The wheel wanted here takes the drive from a servo's motor pinion and passes it to a small steel pinion fixed in its middle.

Use the wheel's lower face as datum, z up.

- Motor pinion: 10 teeth, module 0.4, 20°, profile shift +0.4, axis 13 mm away, toothed from z -0.25 to 1.75 mm.
- Steel pinion: hardened. Its lower end carries 12 short stub teeth, 5.08 mm over the tips and 1.3 mm long, with a small lead-in. Above them the full teeth begin.
- The next wheel passes overhead at z 1.7 mm.
- A fixed post stands 11.65 mm from the axis.

Torque is at most 74 mN·m, either way, at up to 2,600 rpm. It runs in grease. The two gears should join without glue or a key. 20,000 a year.

At 13 mm centres the mating pinion calls for 2 × 13 / 0.4 - 10 = 55 teeth, with the opposite shift of -0.4. The tip diameter is then 22.5 mm, which clears the post by about 0.4 mm.

The tooth force is only 74 / 11 = 6.7 N. Brass carries that on a thin face, and it is soft enough to make the joint simple. The hole is plain, reamed to 5 mm. The hardened stub teeth are 0.08 mm larger and cut into it like a knurl when pressed. They share 74 / 2.5 = 30 N between twelve teeth, so no key is needed.

The face is 1.3 mm, the length of the stubs, so the pinion's full teeth rest on the wheel and set its depth. It leaves 0.4 mm to the wheel overhead. There is no hub. The blank is turned and reamed, then hobbed and tumbled.

CAD program (CadQuery, mm):

```python
"""First wheel."""

import math
import cadquery as cq

WHEEL_1 = (0.4, 55, -0.4)
PRESSURE_ANGLE, BACKLASH = 20, 0.03  # the backlash comes off each tooth
FACE_1 = 1.3
WHEEL_1_BORE = 5


def polar(radius, angle):
    return radius * math.cos(angle), radius * math.sin(angle)


def tip_d(gear):
    module, teeth, shift = gear
    return module * (teeth + 2 + 2 * shift)


def gear_outline(gear):
    """Involute teeth, the first on +x."""
    module, teeth, shift = gear
    alpha, pitch = math.radians(PRESSURE_ANGLE), module * teeth / 2
    base, root, tip = pitch * math.cos(alpha), pitch + module * (shift - 1.25), tip_d(gear) / 2
    thickness = module * (math.pi / 2 + 2 * shift * math.tan(alpha)) - BACKLASH

    def half(radius):
        angle = math.acos(base / radius)
        return thickness / (2 * pitch) + math.tan(alpha) - alpha - math.tan(angle) + angle

    radii, step = (root, root + 0.4 * (tip - root), tip), 2 * math.pi / teeth
    outline = cq.Workplane("XY").moveTo(*polar(root, -half(root)))
    for k in range(teeth):
        rise, fall = ([polar(r, k * step + side * half(r)) for r in radii] for side in (-1, 1))
        next_foot = polar(root, (k + 1) * step - half(root))
        outline = (
            outline.threePointArc(rise[1], rise[2])
            .threePointArc(polar(tip, k * step), fall[2])
            .threePointArc(fall[1], fall[0])
            .threePointArc(polar(root, (k + 0.5) * step), next_foot)
        )
    return outline.close()


wheel = gear_outline(WHEEL_1).extrude(FACE_1)
bore = cq.Workplane("XY").circle(WHEEL_1_BORE / 2).extrude(FACE_1)

result = wheel.cut(bore)
```
